- Hand grip for each end of a golf trolley's crossbar.
- Bar: plain aluminium tube, 15.875 mm outside, open at its end. It stands 120 mm out of the handle's housing.
- The user steers, pulls, and presses down with about 75 N per hand, often with wet hands or gloves.
- It must not twist or creep off, and must cover the tube's sharp end.
- Sun, rain, sweat.
- 10,000 a year.

Wet hands and years of sun call for EPDM rubber, moulded on a core pin as a sleeve with one closed end.

The bore is 14.9 mm, about 1 mm under the bar. That stretch of 6.5 per cent is all that holds it. In rubber of 60 Shore A (about 3.5 MPa) it presses on the bar with 0.074 MPa, or some 440 N over the whole bore; at a wet friction of 0.3 the grip holds about 130 N, more than the 75 N of a hand, so it needs no glue and can be replaced. A bore only 0.4 mm under the bar would slip at about 50 N. A small chamfer opens the mouth to 16.5 mm and starts it over the tube; alcohol eases it on and dries off.

It is 122 mm long. The closed end is 3 mm thick and stops on the bar, so 119 mm of tube is covered and a gap of 1 mm stays at the housing. The stretch may draw the sleeve up to 2 mm shorter, which only widens that gap. A whole gloved hand fits on it.

Outside, it tapers from 24 mm at the housing to 21.6 mm near the tip, with a rounded end. The wall is about 3.4 to 4.5 mm, enough to take the hardness off the tube. The end's rounding is 3 mm, which leaves 3 mm of rubber over the tube's sharp rim. A rounding of 6 mm would thin it to 2 mm right there, where the rim can cut through.

CAD program (FreeCAD, mm):

```python
"""Grip."""

import math

import FreeCAD as App
import Part
from FreeCAD import Vector

BAR_D = 15.875
GRIP_L = 122


def outline(points):
    """A face of (radius, z) points in the XZ plane; a third number rounds that corner."""
    corners = [Vector(p[0], 0, p[1]) for p in points]
    bends = []  # start, middle and end of each corner's arc
    for i, p in enumerate(points):
        corner = corners[i]
        if len(p) == 2:
            bends.append((corner, corner, corner))
            continue
        radius = p[2]
        back = (corners[i - 1] - corner).normalize()
        ahead = (corners[(i + 1) % len(corners)] - corner).normalize()
        half = back.getAngle(ahead) / 2
        inward = (back + ahead).normalize()
        start = corner + back * (radius / math.tan(half))
        middle = corner + inward * (radius / math.sin(half) - radius)
        end = corner + ahead * (radius / math.tan(half))
        bends.append((start, middle, end))
    edges = []
    for i, (start, middle, end) in enumerate(bends):
        edges.append(Part.LineSegment(bends[i - 1][2], start).toShape())
        if len(points[i]) > 2:
            edges.append(Part.Arc(start, middle, end).toShape())
    return Part.Face(Part.Wire(edges))


def turned(points):
    """Revolves (radius, z) points about Z."""
    return outline(points).revolve(Vector(0, 0, 0), Vector(0, 0, 1), 360)


bore = 14.9 / 2  # the bar stretches it by 6.5 per cent, which holds it without glue
# The mouth is wider than the bar; the end's small rounding keeps 3 mm of rubber over the tube's rim
grip = turned([(BAR_D / 2 + 0.3, 0), (12, 0), (11.5, 8, 30), (10.8, GRIP_L, 3), (0, GRIP_L), (0, GRIP_L - 3), (bore, GRIP_L - 3), (bore, 1)])

result = grip
Part.show(result)
```
